Please design the sliding lower half of a dispenser's filling tube. It has to draw from the floor of any bottle between 140 and 210 mm deep inside, without the floor closing its mouth.

Depths are from the bottle's rim. A fixed tube, 6 mm outside (6.4 mm over its barbs), runs from 8 to 116 mm. Under it sits a PTFE bush: a sealing bead 6.9 mm in diameter at 117 to 118 mm, then a 6.3 mm guide to 125 mm. Your part slides on these, must seal on the bead at every setting, and can rise no higher than a hexagon at 8 mm. A return tube, 4 mm outside, hangs with its centre 10.5 mm from the axis.

Setting it by hand takes under 15 N. It stands in concentrated nitric or hydrochloric acid or 30% peroxide, 15 to 40 °C, which must stay free of metals. Plan for 3,000 a year.

The tube has to cover a 70 mm range of depths and never leave the bead. I make it 116 mm long on its axis, plus 2.2 mm to the point of its sloping foot. In a 210 mm bottle its top is then 92 mm below the rim, still 25 mm above the bead. In a 140 mm bottle the top stands at 22 mm, 14 mm short of the hexagon.

The foot is cut at 30°. Only its point touches the floor and the far side stands 4.4 mm higher, so liquid can always enter.

FEP takes the acids and peroxide, adds no metals and is available as extruded tube, so two cuts finish it. The 6.6 mm bore is stretched 0.3 mm by the bead, which seals and holds the setting, while the fixed tube passes freely, barbs included. A 0.5 mm wall gives easily at the bead and keeps the outside to 7.6 mm, clear of the return tube.

The part in CadQuery (millimetres):

```python
"""Outer tube."""

import math

import cadquery as cq

FILL_WALL = 0.5
OUTER_D = 7.6
OUTER_L = 116
MITRE = 30


def tube(d, wall, length):
    return cq.Workplane("XY").circle(d / 2).circle(d / 2 - wall).extrude(length)


# Everything below the mitre plane, which passes through the origin
rise = OUTER_D * math.tan(math.radians(MITRE))
below_mitre = (
    cq.Workplane("XZ")
    .polyline([
        (-OUTER_D, -rise),
        (OUTER_D, rise),
        (OUTER_D, -2 * OUTER_D),
        (-OUTER_D, -2 * OUTER_D),
    ])
    .close()
    .extrude(OUTER_D, both=True)
)

result = (
    tube(OUTER_D, FILL_WALL, OUTER_L + OUTER_D)
    .translate((0, 0, -OUTER_D))
    .cut(below_mitre)
)
```
